Inside a pool robot's arm, the last gear drives a scrubbing roller on one side and a small brush on the other.

Distances run outward from the arm's inner face.

- Mating gear: module 2, 25 teeth, 20°, from 4.5 to 12.5 mm, centres 43 mm apart.
- Arm bearings: 18.3 mm bores, from 0 to 4.2 and 12.8 to 24 mm. Six ribs round each, level with its inner end and 11 to 17 mm from the axis, limit end play.
- Roller: hexagon socket, 15.1 mm across flats, opening at −4 and 15.4 deep.
- A fixed-length rod, 10 mm across, comes through the roller and ends at 21.5 mm.
- Brush: hexagon socket, 11.1 across flats, from 25.5 to 36 mm, then a 7.8 mm hole to 38.5. It is held by a 4.2 screw and a washer.
- 91 rpm, reversing; a jammed roller puts 3.5 N·m on it.
- Runs wet, ungreased, with fine grit.
- 10,000 a year.

The 43 mm centres leave 18 teeth at module 2. Gear, both journals and both hexagons are one piece, so no joint can work loose between them.

Acetal runs wet without grease. A jam loads the teeth with 3.5 N·m / 18 mm = 194 N. At a tooth's tip it is 178 N, 4.1 mm above a root that sharp corners would leave 3.0 mm thick and 8 mm wide: 6 × 178 × 4.1 / (8 × 3.0²), or about 60 MPa. Acetal yields at some 65, and sharp corners raise the stress further, so the teeth might crack in a jam. All tooth roots are therefore rounded to 0.7 mm. The weakest section is then 3.2 mm thick, 3.8 mm below the load: 6 × 178 × 3.8 / (8 × 3.2²), or about 50 MPa. The rounds still raise that by a third at their surface, to some 67 MPa, but a second pair of teeth shares the load while it is at a tip. One pair bears it alone only up to 2.1 mm above the weakest section: 6 × 196 × 2.1 / (8 × 3.2²), or about 30 MPa. So low a load is raised 1.7 times at the rounds, to some 51 MPa, which stays below yield. The mating teeth pass the rounds with over 0.2 mm to spare.

The journals are 18 mm, 0.3 under their bores, to let grit and water through; draft thins the outer one to 17.8 at 24 mm, 0.5 under its bore. A 15 mm hexagon, 14.5 long, drives the roller and ends 0.9 short of its socket's floor, so the gate's mark there touches nothing. The bore takes the rod at 10.15 mm. An 11 mm hexagon drives the brush. A spigot ends 0.3 mm below the brush's face, so the washer seats on the pinion and only nips the soft brush. Rings cored 2.5 mm deep beside the teeth even out the walls. They leave a rim under the teeth, from 12.9 mm off the axis, that runs against the arm's ribs with 0.3 mm of play on each side.

The model, in CadQuery:

```python
"""Roller pinion. z runs outward along its axis; the arm's inner face lies at z = 238."""

import math
import cadquery as cq

PILOT = {2.9: 2.3, 3.5: 2.8, 4.2: 3.3}  # cored holes for thread-forming screws
ARM_IN = 238
MODULE = 2
PINION_TEETH = 18
BACKLASH = 0.3
GEAR_RELIEF = 2.5
TOOTH_FILLET = 0.7  # at the teeth's roots, which a jam bends
GEAR_X = 242.5
GEAR_W = 8
JOURNAL_D = 18
ROLLER_X = 234
ROD_D = 10
ROD_END = 259.5
ROLLER_HEX = 15
BRUSH_HEX = 11
BRUSH_IN = 263.5
BRUSH_SEAT = 274
BRUSH_SPIGOT_D, PINION_END = 7.6, BRUSH_SEAT + 2.2  # the washer seats on the pinion and nips the brush
PINION_FROM = ROLLER_X - 14.5  # its gated end stops short of the floor of the roller's socket


def tan(degrees):
    return math.tan(math.radians(degrees))


def polar(radius, degrees):
    return radius * math.cos(math.radians(degrees)), radius * math.sin(math.radians(degrees))


def turned(corners):
    """A solid turned about z from corners (r, z)."""
    return cq.Workplane("XZ").polyline(corners).close().revolve(360, (0, 0, 0), (0, 1, 0))


def band(r0, r1, z0, z1, draft=0.7):
    """A ring from r0 to r1 that thins from z0 toward z1."""
    thin = tan(draft) * abs(z1 - z0)
    return turned([(r0, z0), (r1, z0), (r1 - thin, z1), (r0 + thin, z1)])


def involute(teeth):
    """A spur wheel's outline, 20 degrees pressure angle, with a tooth on the x axis."""
    r = MODULE * teeth / 2
    base, root, tip = r * math.cos(math.radians(20)), r - 1.25 * MODULE, r + MODULE
    low = max(base, root + 0.3)
    flank = [low + (tip - low) * share for share in (0, 0.2, 0.45, 0.72, 1)]

    def unwound(radius):
        return math.tan(math.acos(base / radius)) - math.acos(base / radius)

    def half(radius):
        return math.degrees((math.pi * MODULE - BACKLASH) / (4 * r) + unwound(r) - unwound(radius))

    def at(radius, way, k):
        return polar(radius, 360 * k / teeth + way * half(max(radius, low)))

    wheel = cq.Workplane("XY", origin=(0, 0, GEAR_X)).moveTo(*at(root, -1, 0))
    for k in range(teeth):
        wheel = (
            wheel.lineTo(*at(low, -1, k))
            .spline([at(v, -1, k) for v in flank[1:]], includeCurrent=True)
            .lineTo(*at(tip, 1, k))
            .spline([at(v, 1, k) for v in flank[-2::-1]], includeCurrent=True)
            .lineTo(*at(root, 1, k))
            .lineTo(*at(root, -1, k + 1))
        )
    return wheel.close()


root = MODULE * (PINION_TEETH / 2 - 1.25)
pinion = (
    involute(PINION_TEETH)
    .extrude(GEAR_W)
    .edges("|Z")
    .filter(lambda edge: math.hypot(edge.Center().x, edge.Center().y) < root + 0.1)
    .fillet(TOOTH_FILLET)
)

# Rings cored from both faces, which leave a web in the middle
for z, way in ((GEAR_X, 1), (GEAR_X + GEAR_W, -1)):
    pinion = pinion.cut(band(JOURNAL_D / 2, root - 2.6, z, z + way * GEAR_RELIEF, 2))

journal = turned([
    (0, ROLLER_X),
    (JOURNAL_D / 2 - tan(2) * (ARM_IN - ROLLER_X), ROLLER_X),
    (JOURNAL_D / 2, ARM_IN),
    (JOURNAL_D / 2, GEAR_X + GEAR_W),
    (JOURNAL_D / 2 - tan(0.55) * (BRUSH_IN - GEAR_X - GEAR_W), BRUSH_IN),
    (0, BRUSH_IN),
])
roller_hex = (
    cq.Workplane("XY", origin=(0, 0, ROLLER_X))
    .polygon(6, 2 * ROLLER_HEX / math.sqrt(3))
    .extrude(PINION_FROM - ROLLER_X, taper=0.55)
)
brush_hex = (
    cq.Workplane("XY", origin=(0, 0, BRUSH_IN))
    .polygon(6, 2 * BRUSH_HEX / math.sqrt(3))
    .extrude(BRUSH_SEAT - BRUSH_IN, taper=0.55)
)
spigot = cq.Workplane("XY", origin=(0, 0, BRUSH_SEAT)).circle(BRUSH_SPIGOT_D / 2).extrude(PINION_END - BRUSH_SEAT)
pinion = pinion.union(journal).union(roller_hex).union(brush_hex).union(spigot)

# The rod's bore from the gated end and the screw's pilot from the other
rod_top = ROD_END + 0.5
rod_r = (ROD_D + 0.15) / 2
pilot_r = (PILOT[4.2] + 0.1) / 2
bore = turned([
    (0, PINION_FROM),
    (rod_r + tan(0.55) * (rod_top - PINION_FROM), PINION_FROM),
    (rod_r, rod_top),
    (pilot_r - tan(0.55) * (PINION_END - rod_top), rod_top),
    (pilot_r, PINION_END),
    (0, PINION_END),
])

result = pinion.cut(bore)
```
